A carriage has to recognise three stopping places. It carries a fork light barrier with two beams, each 0.8 wide and 3.5 apart along the travel. A place counts when the left beam is clear and the right one is dark. You design what the fork reads.

Datum: the left beam at the first place (x), and the top of the shelf (z).

- Places at x 0, 36 and 72, to be read within about ±1 mm.
- The left beam travels from x -74 to 114. Left of the first place it must never see an open end; past the last place both beams may be clear.
- Beams at z 37.4; the fork's slot is 5 wide, with its roof at z 45.4.
- The shelf has M3 threads at x -78.25, -0.25 and 77.75, 11.5 behind the strip's front face. A bracket blocks the way from x 91.75.

The fitter sets the places to the lanes. A hand may push the top backwards with 100 N. 150 a year.

Only a thin upright sheet fits a 5 mm fork, and it needs a foot to stand on. One laser-cut blank of 1.52 mm stainless 304 with a single bend does both. It leaves 1.7 mm each side in the fork.

The strip stands 43.5 high, 1.9 under the slot's roof. Each notch is 2.5 wide and 11 deep, so it reaches well below the beams. A 0.8 mm beam is fully clear over ±0.85 mm, and the right beam, 3.5 away, still sees metal.

It runs from x -90 to 90: 16 past the fork's leftmost reading, and just short of the bracket on the right.

The foot is 18 deep. Its three holes are slots that allow ±2 mm, so all three notches are set to the lanes together.

A 100 N push at the top, if it spreads over about 80 mm, gives roughly 4,200 / 31 = 136 MPa at the bend. That is below yield, but worth a test. The top corners are rounded to 3 mm.

CAD program (FreeCAD, mm):

```python
"""Index strip. The brief's x 0, the first place, lies at x 22.25 here; y = 0 is the strip's front face, and z = 0 the top of the shelf."""

import math
import FreeCAD as App
import Part
from FreeCAD import Vector

CLEARANCE = {3: 3.4, 4: 4.5, 5: 5.5}
THIN_SHEET = 1.52
DECK_W = 63
CHUTE_X = 25
LANE_PITCH = 36
LANES = (-LANE_PITCH, 0, LANE_PITCH)
FORK_T = 7
FORK_BEAMS = (-1.75, 1.75)  # a lane is where the left beam is clear and the right one dark; off the strip both are clear
STRIP_XS, STRIP_H, STRIP_FOOT, STRIP_HOLES, STRIP_HOLE_Y, NOTCH_W, NOTCH_DEPTH = (-68, 112), 43.5, 18, (-56, 22, 100), 11.5, 2.5, 11
STRIP_R, STRIP_SLOT = 3, 4
NOTCH_XS = [CHUTE_X + lane + (DECK_W + FORK_T) / 2 + FORK_BEAMS[0] for lane in LANES]


def block(xs, ys, zs):
    return Part.makeBox(abs(xs[1] - xs[0]), abs(ys[1] - ys[0]), abs(zs[1] - zs[0]), Vector(min(xs), min(ys), min(zs)))


def span(length, middle=0):
    return middle - length / 2, middle + length / 2


def bent(x, height, foot, thickness, radius):
    """The section of a bent sheet, an L in the plane at x, with the radius inside its bend."""
    middle = radius + thickness

    def point(y, z):
        return Vector(x, y, z)

    def bend(r):
        reach = middle - r * math.sqrt(0.5)
        return point(reach, reach)

    near = [point(0, height), point(0, middle), point(middle, 0), point(foot, 0)]
    far = [point(foot, thickness), point(middle, thickness), point(thickness, middle), point(thickness, height)]
    edges = [
        Part.LineSegment(near[0], near[1]).toShape(),
        Part.Arc(near[1], bend(radius + thickness), near[2]).toShape(),
        Part.LineSegment(near[2], near[3]).toShape(),
        Part.LineSegment(near[3], far[0]).toShape(),
        Part.LineSegment(far[0], far[1]).toShape(),
        Part.Arc(far[1], bend(radius), far[2]).toShape(),
        Part.LineSegment(far[2], far[3]).toShape(),
        Part.LineSegment(far[3], near[0]).toShape(),
    ]
    return Part.Face(Part.Wire(edges))


def slot(x, y, length, width, depth):
    """A slot along x, with length between the centres of its ends."""
    left, right = span(length, x)
    r = width / 2
    edges = [
        Part.LineSegment(Vector(left, y - r, 0), Vector(right, y - r, 0)).toShape(),
        Part.Arc(Vector(right, y - r, 0), Vector(right + r, y, 0), Vector(right, y + r, 0)).toShape(),
        Part.LineSegment(Vector(right, y + r, 0), Vector(left, y + r, 0)).toShape(),
        Part.Arc(Vector(left, y + r, 0), Vector(left - r, y, 0), Vector(left, y - r, 0)).toShape(),
    ]
    return Part.Face(Part.Wire(edges)).extrude(Vector(0, 0, depth))


section = bent(STRIP_XS[0], STRIP_H, STRIP_FOOT, THIN_SHEET, THIN_SHEET)
strip = section.extrude(Vector(STRIP_XS[1] - STRIP_XS[0], 0, 0))

# the short edges at the top corners, across the sheet
corners = [e for e in strip.Edges if e.CenterOfMass.z > STRIP_H - 0.01 and e.Length < 2 * THIN_SHEET]
strip = strip.makeFillet(STRIP_R, corners)

for x in NOTCH_XS:
    strip = strip.cut(block(span(NOTCH_W, x), (0, THIN_SHEET), (STRIP_H - NOTCH_DEPTH, STRIP_H)))
for x in STRIP_HOLES:
    strip = strip.cut(slot(x, STRIP_HOLE_Y, STRIP_SLOT, CLEARANCE[3], THIN_SHEET))

result = strip
Part.show(result)
```
